Each side of an 11 kg pool robot runs on an endless track round two wheels. Their axes are fixed 338.3 mm apart, and there is no tensioner. Widths run outboard from the wheels' inner faces.

- Front wheel: rim radius 66.8, 45 gaps 7.3 deep. Rear wheel: 36.8, 25 gaps 5.4 deep. Gaps are 6.3 wide at the rim and 5.4 at the bottom.
- Both rims end at 29.5. Narrower rings, of radius 53.5 and 28.4, run on to 36.5.
- A fixed side plate stands at 37.5 beside the straight runs. Its edges lie 1 mm inside the line that joins circles of radius 66 and 36 round the two axes.
- The hull's edge is at −1.5.
- The rims ride about 5 mm above the floor.
- The front wheel drives, with 12 N m at stall.
- Grip on wet tile; chlorine, salt and sun; 60,000 a year.

With fixed axes, the belt has to supply its own tension. It is moulded in TPU as an endless loop, sized for radii of 66 and 36 mm, so the wheels stretch it by 0.5 %.

At stall the pull is 12 / 0.068 = 176 N. A belt 36 × 3 mm carries that at 1.6 MPa, but TPU with a modulus of about 26 MPa stretches 6 % under it. The pulled run grows by 21 mm, of which the preload takes up only 5, so the other run hangs slack and can jump teeth. That begins at about a quarter of the stall pull, so switching the motor off when it stalls comes too late, and a track that jumps never lets it stall. The motor's current must therefore be limited to less than makes a blocked track jump. How much that is, a test with the rear wheel held must show, in both directions.

The belt's 107 inner teeth are 4.3 mm high, and about 23 of them lie in the front wheel's gaps. So soft a belt loads the first few most. If three took it all, each would carry 59 N, or 0.4 MPa in shear at its root, which TPU bears easily.

Beyond the rims the teeth grow to 7.2 mm. This is deeper than the rear wheel's gaps, so they catch its face and stop the belt from moving inboard. Through front gaps 7.3 mm deep they would slip. There only the lip would stop the belt, after 6 mm, when it is already 3.5 mm past the hull's edge, and in a turn the floor pushes one of the tracks that way. The front wheel's designer is therefore asked to make its gaps 5.4 mm deep too, over their whole width: the 4.3 mm teeth still fit, and the guides get 1.8 mm to catch. They then stop the belt after 1 mm, still 1.5 mm clear of the hull's edge. The model holds only the track, so it has neither this change to the wheel nor the limit on the motor's current. A lip 3.2 mm high along the outer edge overlaps the side plate and stops outward travel; without it only the ends of the teeth would rub there.

Outside, 46 ribs 2 mm high give grip.

CAD program (CadQuery, mm):

```python
"""Track, drawn slack. The front axis is the origin and x runs to the rear axis; z points outboard from the belt's inboard edge, which lies 1 mm outboard of the wheels' inner faces."""

import math
import cadquery as cq

FRONT_Z = 71
WHEELBASE = 337
REAR_Z = 41
TRACK_WIDE = 36
BELT_THICK = 3
TREAD_HIGH = 2
TREAD_WIDE = 5.5
TREADS = 46
TRACK_TEETH = 107
TOOTH_HIGH = 4.3
GUIDE_HIGH = 7.2
GUIDE_WIDE = 6.5
LIP_HIGH, LIP_THICK = 3.2, 1.5  # along the outboard edge
TOOTH_ROOT = 5.2
TOOTH_TIP = 3.4
FRONT_R, REAR_R = FRONT_Z - TREAD_HIGH - BELT_THICK, REAR_Z - TREAD_HIGH - BELT_THICK  # inside the belt
TRACK_SPAN = math.hypot(WHEELBASE, FRONT_Z - REAR_Z)
TRACK_ANGLE = -math.degrees(math.atan2(FRONT_Z - REAR_Z, WHEELBASE))


def polar(radius, degrees, centre=(0, 0)):
    return (centre[0] + radius * math.cos(math.radians(degrees)), centre[1] + radius * math.sin(math.radians(degrees)))


def prism(z, points, length):
    return cq.Workplane("XY", origin=(0, 0, z)).polyline(points).close().extrude(length)


def belt_loop(z, outer, inner, length):
    """A band round both axes, between the outlines of the slack belt's inside grown by outer and by inner; the front axis is the origin."""
    lean = 90 + TRACK_ANGLE
    loop = cq.Workplane("XY", origin=(0, 0, z))
    for more in (outer, inner):
        front = [polar(FRONT_R + more, angle) for angle in (lean, 180, -lean)]
        rear = [polar(REAR_R + more, angle, (TRACK_SPAN, 0)) for angle in (-lean, 0, lean)]
        loop = (
            loop.moveTo(*front[0])
            .threePointArc(front[1], front[2])
            .lineTo(*rear[0])
            .threePointArc(rear[1], rear[2])
            .close()
        )
    return loop.extrude(length)


def belt_places(count, line):
    """Evenly along the belt at that depth, from its front: the place on its inside, with +x pointing out."""
    lean = 90 + TRACK_ANGLE
    front, rear = math.radians(180 - lean) * (FRONT_R + line), math.radians(lean) * (REAR_R + line)
    half, places = front + WHEELBASE + rear, []
    for k in range(count):
        run = 2 * half * k / count
        way, run = (1, run) if run <= half else (-1, 2 * half - run)
        if run < front:
            angle = 180 - math.degrees(run / (FRONT_R + line))
            spot = polar(FRONT_R, angle)
        elif run < front + WHEELBASE:
            angle, spot = lean, polar(run - front, TRACK_ANGLE, polar(FRONT_R, lean))
        else:
            angle = math.degrees((half - run) / (REAR_R + line))
            spot = polar(REAR_R, angle, (TRACK_SPAN, 0))
        places.append(cq.Location(cq.Vector(spot[0], way * spot[1], 0), cq.Vector(0, 0, 1), way * angle))
    return places


top, cogged = BELT_THICK + TREAD_HIGH, TRACK_WIDE - GUIDE_WIDE
tooth = prism(0, [(0.5, -TOOTH_ROOT / 2), (0.5, TOOTH_ROOT / 2), (-TOOTH_HIGH, TOOTH_TIP / 2), (-TOOTH_HIGH, -TOOTH_TIP / 2)], TRACK_WIDE)
tooth = tooth.union(prism(cogged, [(-TOOTH_HIGH, -TOOTH_TIP / 2), (-TOOTH_HIGH, TOOTH_TIP / 2), (-GUIDE_HIGH, TOOTH_TIP / 2 - 0.3), (-GUIDE_HIGH, 0.3 - TOOTH_TIP / 2)], GUIDE_WIDE))

sections = []
for z, wide, high in ((0, TREAD_WIDE + 5, top - 1), (2.5, TREAD_WIDE, top), (TRACK_WIDE - 2.5, TREAD_WIDE, top), (TRACK_WIDE, TREAD_WIDE + 5, top - 1)):
    points = [(1.5, -wide / 2), (BELT_THICK - 0.4, -wide / 2), (high, -1), (high, 1), (BELT_THICK - 0.4, wide / 2), (1.5, wide / 2)]
    sections.append(cq.Wire.makePolygon([cq.Vector(x, y, z) for x, y in points], close=True))
tread = cq.Solid.makeLoft(sections, True)

teeth = [tooth.val().moved(place) for place in belt_places(TRACK_TEETH, BELT_THICK / 2)]
treads = [tread.moved(place) for place in belt_places(TREADS, BELT_THICK)]

result = (
    belt_loop(0, BELT_THICK, 0, TRACK_WIDE)
    .union(belt_loop(TRACK_WIDE - LIP_THICK, 1, -LIP_HIGH, LIP_THICK))
    .union(cq.Workplane("XY").newObject(teeth))
    .union(cq.Workplane("XY").newObject(treads))
)
```
